On the right breast of a black ABS toy robot we want a red accent that looks like machinery. It lies on a flat facet that falls away toward the shoulder by 23° and comes forward by 2° toward its top. Take the lower of two 3 mm holes as datum, with the first number toward the shoulder and the second upward, both as seen from the front. The other hole is at (10, 12), and both run straight back. A low bead, open at the shoulder side, frames the space; its inner edge lies 0.2 mm outside a rounded outline with corners at (14.5, 22.5), (-5, 9), (-13, 1), (-8, -11), (2, -10.4) and (13.5, -6); its second to fifth corners are rounded by 12, 8.1, 6.8 and 12 mm. A child's pull of 90 N mustn't free it, since it would be a small loose part. One per robot, 100,000 a year.

I mould it in red ABS. The colour can't chip as paint would, and the same plastic on both sides makes gluing simple. The outline covers some 540 mm², so 90 N is under 0.2 MPa on the glue.

The plate is 1.46 mm thick and follows the slanted facet with a 0.04 mm gap for the glue. Two 2.9 mm pegs place it. They point straight back rather than square to the facet, so they enter the holes in one push and leave the mould in the same direction as the rim.

The machinery is shallow relief. A disc 13.6 mm across stands 1 mm above the plate, with a sunken ring in it that leaves a 6 mm hub and eight 1.5 mm studs. Three bars 1 mm wide run toward the shoulder, 0.5 mm high. All of it faces forward and needs no slide.

CAD program (CadQuery, mm):

```python
"""Right chest panel.

Drawn as the left one in (u, v, h): u from the robot's midline toward the shoulder, v up from the ground, h forward.
It is then mirrored, so the lower hole, the brief's datum, lies at x = -42, y = 253, and the shoulder is toward -x.
"""

import math
import cadquery as cq

DRAFT = 1
TRIM, TRIM_GAP = 1.5, 0.04
PEG_D = 3
PANEL_FACE = (28, 253, 42), (58, 274, 30), (58, 246, 29)
PANEL, PANEL_R = [(56.5, 275.5), (37, 262), (29, 254), (34, 242), (44, 242.6), (55.5, 247)], [2, 12, 8.109, 6.765, 12, 2]
PANEL_WHEEL, PANEL_PEGS = (42, 253), [(42, 253), (52, 265)]
PANEL_RIBS = [((44, 262), (54.5, 271)), ((48.5, 258), (54.5, 263)), ((50, 252), (54.3, 254))]


def slope(degrees):
    return math.tan(math.radians(degrees))


def height(plane, u, v):
    n, o = plane.zDir, plane.origin
    return o.z - (n.x * (u - o.x) + n.y * (v - o.y)) / n.z


def panel_face(by=0):
    a, b, c = [cq.Vector(p) for p in PANEL_FACE]
    normal = (c - a).cross(b - a).normalized()
    return cq.Plane(a + normal * by, b - a, normal)


def below(by):
    """The space under the panel's slanted face, moved outward by an amount."""
    return cq.Workplane(panel_face(by)).rect(200, 200).extrude(-100)


def pad(a, b, wide, top, base, draft=DRAFT):
    """A bar from a to b at its slanted top, drafted down to its base."""
    a, b = cq.Vector(a), cq.Vector(b)
    across = (b - a).normalized().cross(cq.Vector(0, 0, wide / 2))
    corners = [a + across, b + across, b - across, a - across]
    high = max(height(panel_face(top), p.x, p.y) for p in corners)
    lean = (high - base) * slope(draft)
    plane = cq.Plane((a + b) * 0.5 + cq.Vector(0, 0, base), b - a, (0, 0, 1))
    return (
        cq.Workplane(plane)
        .rect((b - a).Length + 2 * lean, wide + 2 * lean)
        .extrude(high + 1 - base, taper=draft)
        .intersect(below(top))
    )


def make_left_chest_panel():
    panel = cq.Workplane("XY", origin=(0, 0, 20)).polyline(PANEL).close().extrude(25)
    for (u, v), r in zip(PANEL, PANEL_R):
        panel = panel.edges(cq.selectors.NearestToPointSelector((u, v, 32.5))).fillet(r)
    panel = panel.intersect(below(TRIM))

    for a, b in PANEL_RIBS:
        panel = panel.union(pad(a, b, 1, TRIM + 0.5, base=20))

    wheel = cq.Workplane("XY", origin=(*PANEL_WHEEL, 20))
    panel = panel.union(wheel.circle(13.6 / 2).extrude(30).intersect(below(TRIM + 1)))
    studs = wheel.polarArray(4.6, 0, 360, 8).circle(1.5 / 2).extrude(30)
    recess = wheel.circle(11.4 / 2).circle(6 / 2).extrude(30).cut(studs).cut(below(TRIM + 0.3))
    panel = panel.cut(recess).cut(below(TRIM_GAP))

    for u, v in PANEL_PEGS:
        foot = height(panel_face(), u, v) - 4
        peg = cq.Workplane("XY", origin=(u, v, foot)).circle((PEG_D - 0.1) / 2).extrude(50 - foot)
        panel = panel.union(peg.intersect(below(0.6)))
    return panel


result = make_left_chest_panel().mirror("YZ")
```
